- Job: keep spray out of the side windows of a drone's motor mount, while letting in the air that cools two motors.
- Datum: the centre of the mount's flat side wall, x along the arm, y up.
- The wall is 2 mm thick, with two windows 20 wide and 52 high at x = ±19.
- Pilot holes of 2.4 mm for tapping screws 2.9 × 9.5 at (±31, ±33).
- Motor housings above and below overhang the wall; they leave y = -42 to 42 free.
- Air: about 8 L/s through each cover in laden hover.
- Rotor wash drives rain and hose spray downward past it.
- 480 a year; the design may still change with each customer's order.

Water comes from above and air can come from anywhere, so the cover is a shield that stands off the wall, not a grille. A plate of 72 × 76 × 1.6 mm hides both windows, but for a strip behind its upper slot. Four round feet, 3 mm high, hold it away, and air enters all round its edge: 2 × (72 + 76) × 3 = 888 mm².

Two slots of 52 × 3 mm near the lower edge add 312 mm². Each lies right under a rib that stands 1.2 mm proud and throws off water running down the plate. The upper slot lies in front of both windows: its rib stops spray that falls steeper than 47° below level, but flatter spray can go straight in. The feet leave 2 × (55 + 59) × 3 = 684 mm² of the edge, so that is about 1,000 mm² in all, through which 8 L/s moves at some 8 m/s. The way is tightest round the pair of windows: 2 × (58 + 52) × 3 = 660 mm² of gap and the upper slot's 156 mm², where the air reaches some 10 m/s. To keep flat spray out too, the upper slot and its rib must go, and the feet must grow to 3.7 mm: the gap round the windows is then 2 × (58 + 52) × 3.7 = 814 mm², as much as gap and slot give now, and the screws still leave 4.2 mm for the 2 mm wall and their points.

It is printed in PA12. Feet, ribs and slots come in one piece, and a changed order needs no new mould. The feet surround the 3.2 mm screw holes, so the screws clamp solid plastic and can't bow the plate. They pass 4.6 mm of cover and leave 4.9 mm for the wall.

The model, in build123d:

```python
"""Mount cover. Its origin lies on the plate's back, 3 mm out from the wall's datum; z points away from the wall."""

from build123d import *

PANEL_SIZE = (72, 76, 1.6)
PANEL_SCREWS = [(x, z) for x in (-31, 31) for z in (-33, 33)]
PANEL_GAP, LOUVRES, LOUVRE = 3, (-25, -18), (52, 3)  # cooling air enters round its edge and under its two ribs
UP, DOWN = (Align.CENTER, Align.CENTER, Align.MIN), (Align.CENTER, Align.CENTER, Align.MAX)
CUT = Mode.SUBTRACT


def oblong(length, width, radius):
    with BuildSketch() as sketch:
        if length == width == 2 * radius:
            Circle(radius)
        else:
            RectangleRounded(length, width, radius)
    return sketch.sketch


length, height, thickness = PANEL_SIZE
with BuildPart() as cover:
    extrude(oblong(length, height, 3), thickness)
    with Locations(*[(0, y, thickness) for y in LOUVRES]):
        Box(length - 4, LOUVRE[1], 1.2, align=UP)
        with Locations((0, -LOUVRE[1])):
            Box(*LOUVRE, thickness, align=DOWN, mode=CUT)
    with Locations(*PANEL_SCREWS):
        Cylinder(3.5, PANEL_GAP, align=DOWN)
        Hole(1.6)

result = cover.part
```
